- Carries the vice and workpiece under the drill of a benchtop drill press. It turns by hand about the drill's axis and is then locked; its arm also tilts it.
- Datum: the work face, on the drill's axis.
- The arm holds it in a split socket with a lever clamp: bore 48 mm, 61 mm deep, mouth chamfered to 50 mm, top face 40 mm below the datum.
- Users need a flat at least 200 mm across, for clamps that fit 14 mm T-slots (head room 23 x 9 mm).
- Level and below the chuck, it must turn full circle beside a column whose surface is 168 mm from the axis. The column's bracket ends 37 mm below the datum.
- Load: 1,000 N of drill thrust at the middle, plus 200 N of vice and work.
- Chips and cutting fluid land on it; the fluid must not run off the edge.
- 5,000 a year.

The table needs a stiff flat, T-slots and a gutter in one piece. Sand-cast iron gives all three from the mould: cores form the slots and the pockets underneath, and only the work face and spigot are turned.

The plate is 265 mm square. Corners of 55 mm radius sweep 165 mm and pass the column at 168; sharp ones would sweep 187. A sand casting can be oversize and off centre at a corner (about 1.1 and 0.5 mm), which makes 166 mm at the worst. Corners of 50 mm would leave only 1.3 mm to the column, and some tables would rub. The work face is 222 mm across, a 6 mm skin on ribs.

Four diagonal T-slots have cored channels of 25 x 10 mm, a little over the standard head room because they stay as cast. They can come out 0.8 mm too low, which leaves at least 9.2 mm where 9 are needed; a height of 9.5 mm could shrink to 8.7. They open into a trough 25 mm deep. Their floors lie at 23.5 mm, so fluid drains out. The throats stay as cast too, and are 15 mm wide: a sand-cast slot of this width can come out 0.8 mm narrow, which leaves at least 14.2 mm. Throats of 14 mm with nothing over could refuse a 14 mm T-nut. The outer rim stands 0.5 mm below the work face, so a wide plate rests on the machined flat alone.

The spigot is 47.95 mm across and 50 mm long. Its 61 mm shoulder carries the load on the socket: 1,200 N / 960 mm² = 1.3 MPa.

The part in CadQuery (millimetres):

```python
"""Table. Origin in the middle of the work face."""

import math
import cadquery as cq

WALL = 4.5  # of the iron castings
DRAFT = 2  # degrees
STOCK = 2  # on the faces of castings that are machined
BLEND = 3  # in the inside corners of castings
BEVEL = 1  # cast round the work faces and their slots: the facing cut runs out in it, and leaves no square edge
PLAY = 0.05  # off the shaft, in a running fit
TILT_Z = 318.5
SOCKET_HIGH = 47.5
SPIGOT_D = 48
TABLE_Z, TABLE_W, TABLE_R, TABLE_H, TABLE_RIM = 406, 265, 55, 31, 4.5  # the corners pass the column even on an oversize casting
TABLE_FACE, TABLE_CORNER, TABLE_CORNER_R, TROUGH_DEEP, TABLE_EDGE = 224, 34, 12, 25, 2
TABLE_SHOULDER, TABLE_HUB_D, SPIGOT_L, TABLE_SKIN = TILT_Z + SOCKET_HIGH - TABLE_Z, 61, 50, 6
TABLE_RIM_Z, TABLE_RIM_R = -0.5, 1.5  # the rim stays as cast, round-edged, just under the facing cut
TABLE_RIB, SPIGOT_WALL = 4, 5
TABLE_DIAGONAL = (TABLE_FACE - TABLE_CORNER) / math.sqrt(2)  # from the middle to a corner of the work face
T_SLOT, T_HEAD, T_HIGH, T_FLOOR, T_START = 15, 25, 10, 23.5, 38  # for T-slot 14, DIN 650, with room for a narrow casting
T_ANGLES, TABLE_STOCK = (45, 135, 225, 315), 3


def tan(angle):
    return math.tan(math.radians(angle))


def outline(workplane, corners):
    """A closed wire through corners (u, v) or (u, v, radius)."""
    points, ends = [cq.Vector(c[0], c[1]) for c in corners], []
    for k, corner in enumerate(corners):
        p = points[k]
        a, b = (points[k - 1] - p).normalized(), (points[(k + 1) % len(points)] - p).normalized()
        if len(corner) == 2:
            ends.append((p, None, p))
        else:
            r, half = corner[2], math.acos(a.dot(b)) / 2
            ends.append((p + a * (r / math.tan(half)), p + (a + b).normalized() * (r / math.sin(half) - r), p + b * (r / math.tan(half))))
    here = ends[0][0]
    sketch = workplane.moveTo(here.x, here.y)
    for start, middle, end in ends:
        if (start - here).Length > 1e-5:
            sketch = sketch.lineTo(start.x, start.y)
        if middle is not None:
            sketch = sketch.threePointArc((middle.x, middle.y), (end.x, end.y))
        here = end
    return sketch.close()


def oblong(u0, u1, v0, v1, r):
    return [(u, v, r) for u, v in ((u0, v0), (u1, v0), (u1, v1), (u0, v1))]


def prism(corners, z, length, taper=0, grow=0):
    """Extrudes an outline, grown all round if asked, up from z, or down if the length is negative."""
    sketch = outline(cq.Workplane("XY", origin=(0, 0, z)), corners)
    if grow:
        sketch = sketch.offset2D(grow, "intersection")
    return sketch.extrude(length, taper=taper)


def turned(profile):
    """Revolves a profile of (r, z) or (r, z, radius) about the Z axis."""
    return outline(cq.Workplane("XZ"), profile).revolve(360, (0, 0), (0, 1))


def table_pattern():
    """Parted at the rim's lower edge."""
    w, f, c, slope = TABLE_W / 2, TABLE_FACE / 2, TABLE_FACE / 2 - TABLE_CORNER, 1.5
    plan, under, high = oblong(-w, w, -w, w, TABLE_R), -TABLE_H, TABLE_H + TABLE_STOCK
    face = [(x, y, TABLE_CORNER_R) for x, y in ((c, -f), (f, -c), (f, c), (c, f), (-c, f), (-f, c), (-f, -c), (-c, -f))]
    hub, spigot, shoulder, end = TABLE_HUB_D / 2, SPIGOT_D / 2 + STOCK, TABLE_SHOULDER - STOCK, TABLE_SHOULDER - SPIGOT_L - STOCK
    ceiling = -TROUGH_DEEP - WALL

    island = prism(face, under, high, slope, grow=TABLE_H * tan(slope)).edges(">Z").chamfer(TABLE_STOCK + BEVEL)

    trough = (
        prism(plan, TABLE_STOCK, -TROUGH_DEEP - TABLE_STOCK, slope, grow=-TABLE_RIM - TABLE_H * tan(slope))
        .union(prism(plan, TABLE_RIM_Z, TABLE_STOCK - TABLE_RIM_Z))
        .cut(island)
        .edges("<Z")
        .fillet(2)
    )

    # the hub is blended into the underside where it meets it
    root = cq.selectors.BoxSelector((-hub - 5, -hub - 5, ceiling - 0.5), (hub + 5, hub + 5, ceiling + 0.5), boundingbox=True)
    return (
        prism(plan, under, high, slope)
        .edges("<Z")
        .fillet(TABLE_EDGE)
        .cut(prism(plan, under, TABLE_H - TROUGH_DEEP - WALL, 30, grow=-6))
        .union(turned([(0, -20), (hub + 0.6, -20), (hub, shoulder, 1), (spigot + 1.2, shoulder, 2), (spigot, end, 1), (0, end)]))
        .edges(root)
        .fillet(BLEND)
        .cut(trough)
        .faces("|Z")
        .filter(lambda face: abs(face.Center().z - TABLE_RIM_Z) < 1e-3)
        .edges()
        .fillet(TABLE_RIM_R)
        .cut(turned([(0, end), (SPIGOT_D / 2 - SPIGOT_WALL, end), (SPIGOT_D / 2 - SPIGOT_WALL - 2, ceiling, 8), (0, ceiling)]))
    )


def table_core():
    """Eight pockets underneath, between the slots' channels and four ribs."""
    rib, channel, side, corner = TABLE_RIB / 2, (T_HEAD / 2 + TABLE_RIB) * math.sqrt(2), TABLE_FACE / 2 - TABLE_RIB, (TABLE_DIAGONAL - TABLE_RIB) * math.sqrt(2)
    plan = [(rib + channel, rib, 7.5), (side, rib, 5), (side, corner - side, 5), ((corner + channel) / 2, (corner - channel) / 2, 3.5)]
    pocket = prism(plan, -TABLE_H, TABLE_H - TABLE_SKIN, DRAFT).edges(">Z").fillet(2)
    pair = pocket.union(pocket.mirror("XZ"))
    core = pair
    for angle in (90, 180, 270):
        core = core.union(pair.rotate((0, 0, 0), (0, 0, 1), angle))
    return core


def table_slot_core(angle):
    def plan(r):
        return [(T_START - r, -r, r), (TABLE_DIAGONAL + 3, -r), (TABLE_DIAGONAL + 3, r), (T_START - r, r, r)]

    return (
        prism(plan(T_HEAD / 2), -T_FLOOR, T_HIGH)
        .faces("|Z")
        .edges()
        .filter(lambda edge: abs(edge.Length() - T_HEAD) > 0.1)
        .fillet(2)
        .union(prism(plan(T_SLOT / 2), -T_FLOOR, T_FLOOR - BEVEL))
        .union(prism(plan(T_SLOT / 2), TABLE_STOCK, -TABLE_STOCK - BEVEL, 45, grow=TABLE_STOCK + BEVEL))
        .rotate((0, 0, 0), (0, 0, 1), angle)
    )


spigot, end = (SPIGOT_D - PLAY) / 2, TABLE_SHOULDER - SPIGOT_L
table = (
    table_pattern()
    .cut(table_core())
    .intersect(cq.Workplane("XY", origin=(0, 0, end)).rect(2 * TABLE_W, 2 * TABLE_W).extrude(-end))
    .cut(turned([(spigot - 1, end), (spigot, end + 2), (spigot, TABLE_SHOULDER, 0.8), (TABLE_HUB_D, TABLE_SHOULDER), (TABLE_HUB_D, end)]))
)
for angle in T_ANGLES:
    table = table.cut(table_slot_core(angle))

result = table
```
